- The soft palm side of a robot index finger's first link: it grips, and covers the tendons.
- Datum: the knuckle's axis, with z toward the fingertip and depth from the link's mid-plane. The next joint is at z = 42, with caps 11.5 mm across.
- It is fixed to a steel frame: two rails whose outer faces are 13.8 mm apart, 2.5 mm deep. Tendons run between the rails, down to 3.5 mm deep at z = 26 and 4.5 mm at z = 37. The deepest is 1 mm thick and runs 0.55 mm beside the middle.
- Diamond bosses on both sides at z = 26 show through: 5.8 mm across, 8.8 mm along, before their corners are rounded to 1.2 mm.
- Screwed tabs of the back cover reach 3.4 mm down both sides at z = 12.5. They are 10 mm long at the mid-plane and 3 mm at their ends, before their corners are rounded to 1.2 mm.
- The knuckle bends 90° and the next joint 105°; the pad must not block them.
- It bears a quarter of a 9 kg load on a handle. Wet.

A handle has to sit softly without pressing on the tendons. The pad is 8.4 mm deep and the channel for the tendons 4.1 mm, so 4.3 mm of silicone lie between. Shore A 30 is soft enough to grip.

The two bends decide the ends. The pad stops 6.7 mm from the knuckle and 5 mm short of the next joint, and it gets shallower toward both. At the outer end a flat facet runs from the full depth down to 5.6 mm over 7.5 mm, so the next link's pad can fold in against it. That pad starts 5.4 mm beyond the joint with a like facet. The two edges touch at about 89°, and by 105° they must give 2.3 mm between them. Over the channel they are only 1.5 mm thick and bend in. Over the rails they are squeezed by up to 30%, which takes about 0.33 MPa at Shore A 30; on some 30 mm² that is 10 N at 9 mm from the axis, or 0.09 N m, of the 0.5 N m that the joint's motor can hold. So the pads resist the last 16°, but don't block them.

It is pressed in a two-plate mould and bonded to the frame. The core forms the channel, the room for the rails and the openings in the sides. Bosses and tabs have 0.2 mm round them, and the caps 0.4 mm, since those belong to a joint that turns. Both ends lean 3°, where the core comes out. A slit runs in from each end, 1.6 mm wide at the root and 2.6 mm at the outer end.

The outer slit makes way for the deepest tendon, which runs below the channel's floor from z = 32.6 on and reaches 1.05 mm to one side of the middle. A slit as narrow as the root's would open only 0.8 mm, and the tendon would rub 0.25 mm into the silicone; at 2.6 mm it has 0.25 mm to spare. The slit is 7 mm long, so it begins at z = 30, where the tendon is still 0.2 mm clear of the floor. With 5 mm it would be only 0.05 mm clear there. The slit goes right through the pad, so the tendon isn't covered in it: it lies 4.3 mm below the pad's face where the slit begins, but only 1.1 mm at the end. A handle lies across the slit and rests on its edges.

CAD program (build123d, mm):

```python
"""Index proximal pad."""

import math
from collections import namedtuple
from functools import cache
from build123d import *

SIDES = (1, -1)
DRAFT = 1
END_LEAN = 3
Finger = namedtuple("Finger", "x z proximal middle yaw spread mcp pip dip")
FINGERS = {
    "index": Finger(-18, 76, 42, 35, 0, -3, 5, 11, 6),
    "middle": Finger(5, 81, 52, 35, 0, -0.5, 4, 13, 20),
    "ring": Finger(28, 79, 45, 33, 0, 3, 5, 14, 6),
    "little": Finger(51, 72, 35, 24, -4, 6, 4, 6, 16),
}
THUMB_PROXIMAL = 38
HALF = 9  # half a finger's width
PAD_DEPTH = 8.4
PAD_END, PAD_BEVEL = 5.6, 5  # depth at the facet's outer end (the root is 1 deeper); length over which the ends round off
PAD_FACET = 7.5
KNUCKLE_GAP = 6.7
PAD_SLIT = 1.6
TENDON_SLIT = (2.6, 7)  # width and length of the outer slit, in which the deepest tendon runs below the channel's floor
DIAMOND = (2.9, 4.4)
TAB_Z = 12.5
TAB = [(0, 5), (3.4, 1.5)]
PIP_BARREL = 11.5
EAR_IN = 4.2
RAIL_IN, RAIL_OUT, RAIL_DEEP = 5.2, 6.9, 2.5  # side rails of a link
AIR = 0.4  # between a cover and what turns in it
IDLER_SHARE, THUMB_IDLER = 0.61, 17.6  # where the axle stands along a proximal link
CHANNEL_DEEP = 4.1


def tan(degrees):
    return math.tan(math.radians(degrees))


def mix(a, b, t):
    return [u + (v - u) * t for u, v in zip(a, b)]


def spot(frame, *point):
    """A point of a piece, in the frame in which the piece is placed."""
    return tuple((frame * Pos(*point)).position)


def way(frame, *direction):
    return tuple(Vector(spot(frame, *direction)) - frame.position)


def blend(rows, at, keys=None):
    """The row at a place on a smooth curve through rows, which never overshoots them."""
    keys = keys or [r[0] for r in rows]
    at = min(max(at, keys[0]), keys[-1])
    rates = [[(v - u) / (q - p) for u, v in zip(a, b)] for a, b, p, q in zip(rows, rows[1:], keys, keys[1:])]
    slopes = [rates[0], *([2 * p * q / (p + q) if p * q > 0 else 0 for p, q in zip(a, b)] for a, b in zip(rates, rates[1:])), rates[-1]]
    k = max(i for i in range(len(rates)) if keys[i] <= at)
    h = keys[k + 1] - keys[k]
    t = (at - keys[k]) / h
    return [(1 + 2 * t) * (1 - t) ** 2 * a + t * (1 - t) ** 2 * h * p + t * t * (3 - 2 * t) * b + t * t * (t - 1) * h * q
            for a, b, p, q in zip(rows[k], rows[k + 1], slopes[k], slopes[k + 1])]


def even(rows, count):
    """Rows at even steps along the outline."""
    run = [0]
    for a, b in zip(rows, rows[1:]):
        run.append(run[-1] + math.dist(a[:3], b[:3]))
    return [blend(rows, run[-1] * k / (count - 1), run) for k in range(count)]


def along_x(z=0.0, side=1):
    """A frame whose Z is the pivot axis at that height."""
    return Location(Plane((0, 0, z), x_dir=(0, 1, 0), z_dir=(side, 0, 0)))


def spun(profile, frame=Location()):
    """A profile of (radius, height) revolved about the frame's Z."""
    with BuildPart() as body:
        with BuildSketch(Plane(frame * Rot(X=90))) as section:
            Polygon(*profile, align=None)
        revolve(section.sketch, Axis(frame.position, way(frame, 0, 0, 1)))
    return body.part


def peg(d, start, end, frame=Location(), draft=0.0):
    """A round peg that narrows toward its end."""
    return spun([(0, start), (d / 2, start), (d / 2 - abs(end - start) * tan(draft), end), (0, end)], frame)


def prism(plane, outline, amount, radius=0.0, draft=0.0, both=True):
    """An outline with rounded corners, extruded with draft."""
    turning = sum(a[0] * b[1] - a[1] * b[0] for a, b in zip(outline, outline[1:] + outline[:1]))
    with BuildPart() as body:
        with BuildSketch(plane) as section:
            Polygon(*(outline if turning > 0 else outline[::-1]), align=None)
            if radius:
                fillet(section.vertices(), radius)
        extrude(section.sketch, amount, taper=draft)
        if both:
            mirror(about=plane)
    return body.part


def slab(outline, deep, radius=0.0, draft=DRAFT):
    """An outline of (x, z), drafted away from the parting at y = 0."""
    return prism(Plane.XZ, outline, deep, radius, draft)


def oblong(half, start, end, middle=0.0):
    return [(middle - half, start), (middle + half, start), (middle + half, end), (middle - half, end)]


def shelled(outside, room):
    """A cover or pad: its outside, less the room that the mould's core forms."""
    with BuildPart() as shell:
        add(outside)
        add(room, mode=Mode.SUBTRACT)
    return shell.part


def idler_z(length):
    return THUMB_IDLER if length == THUMB_PROXIMAL else round(IDLER_SHARE * length)


def diamond(z, grow=0.0):
    deep, long = (half * (1 + grow / DIAMOND[0]) for half in DIAMOND)
    return [(deep, z), (0, z + long), (-deep, z), (0, z - long)]


def seam_pair(outline, start, end, radius):
    """An outline of (y, z) on both sides of a link."""
    return [prism(Plane.YZ.offset(side * start), outline, side * (end - start), radius, both=False) for side in SIDES]


def half_body(rows, side, seam=0.0):
    """Half a digit, lofted through full arches that leave the seam with draft; side -1 is the palm's."""
    with BuildPart() as half:
        for z, w, depth in even(rows, 10 if len(rows) > 2 else 2):
            d = side * depth - seam
            shoulder = w - abs(d) * tan(2 * DRAFT)
            with BuildSketch(Plane((0, seam, z))):
                with BuildLine():
                    Bezier((w, 0), (shoulder, 0.88 * d), (0.75 * w, 1.16 * d), (-0.75 * w, 1.16 * d), (-shoulder, 0.88 * d), (-w, 0))
                    Line((-w, 0), (w, 0))
                make_face()
        loft()
    return half.part


def between(start, end, side, heel=END_LEAN, toe=END_LEAN):
    """What lies between two ends that lean in from the seam by these angles."""
    far = 17
    return prism(Plane.YZ, [(-side, start - tan(heel)), (side * far, start + far * tan(heel)), (side * far, end - far * tan(toe)), (-side, end + tan(toe))], 2 * HALF)


def rail_room(start, end):
    return slab(oblong(RAIL_OUT + 0.1, start, end), RAIL_DEEP)


def windows(z, d, start=RAIL_OUT - 0.5):
    return [peg(d, start, 2 * HALF, along_x(z, side) * Rot(Z=45)) for side in SIDES]


def diamond_windows(z):
    return seam_pair(diamond(z, AIR / 2), RAIL_OUT - 0.5, 2 * HALF, 1.3)


def tab_outline(grow=0.0):
    (_, foot), (reach, top) = ((y + grow, z + grow) for y, z in TAB)
    return [(0, TAB_Z - foot), (reach, TAB_Z - top), (reach, TAB_Z + top), (0, TAB_Z + foot), (-reach, TAB_Z + top), (-reach, TAB_Z - top)]


def facet(end, toward):
    """What a flat bevel takes off a pad's end; it shows as an arch."""
    far = end + toward * PAD_FACET
    rim = [mix((-PAD_END, end), (-PAD_DEPTH, far), t) for t in (-0.2, 1.2)]
    return prism(Plane.YZ, [tuple(rim[0]), tuple(rim[1]), (rim[1][0], rim[0][1])], 2 * HALF)


def pad_body(rows, through=True):
    """A pad whose root leans, as the mould's core comes out there; so does its far end, where the core goes through."""
    with BuildPart() as body:
        add(half_body(rows, -1))
        add(between(rows[0][0] + 0.05, rows[-1][0] + (-0.05 if through else 2), -1), mode=Mode.INTERSECT)
    return body.part


def slit(z, end, wide=PAD_SLIT):
    with BuildPart() as body:
        with BuildSketch(Plane.XZ.offset(-1)) as section:
            SlotCenterPoint((0, z), (0, end), wide)
        extrude(section.sketch, 2 * PAD_DEPTH)
    return body.part


def channel(start, end):
    return slab(oblong(RAIL_IN + 0.2, start, end), CHANNEL_DEEP, draft=4)


@cache
def proximal_pad(length):
    end = length - 5
    rows = [(KNUCKLE_GAP, HALF + 0.2, PAD_END + 1), (KNUCKLE_GAP + PAD_BEVEL, HALF + 0.15, PAD_DEPTH), (end - PAD_BEVEL, HALF, PAD_DEPTH), (end, HALF - 0.2, PAD_DEPTH - 1)]
    with BuildPart() as room:
        add([rail_room(0, length), channel(1, length - 1), *windows(length, PIP_BARREL + 2 * AIR, EAR_IN - AIR)])
        add([*diamond_windows(idler_z(length)), *seam_pair(tab_outline(AIR / 2), RAIL_OUT - 0.4, 2 * HALF, 1.2)])
        wide, long = TENDON_SLIT
        add([slit(KNUCKLE_GAP, KNUCKLE_GAP + 5.5), slit(end, end - long + wide / 2, wide)])
    return shelled(pad_body(rows), facet(end, -1)), room.part


result = shelled(*proximal_pad(FINGERS['index'].proximal))
```
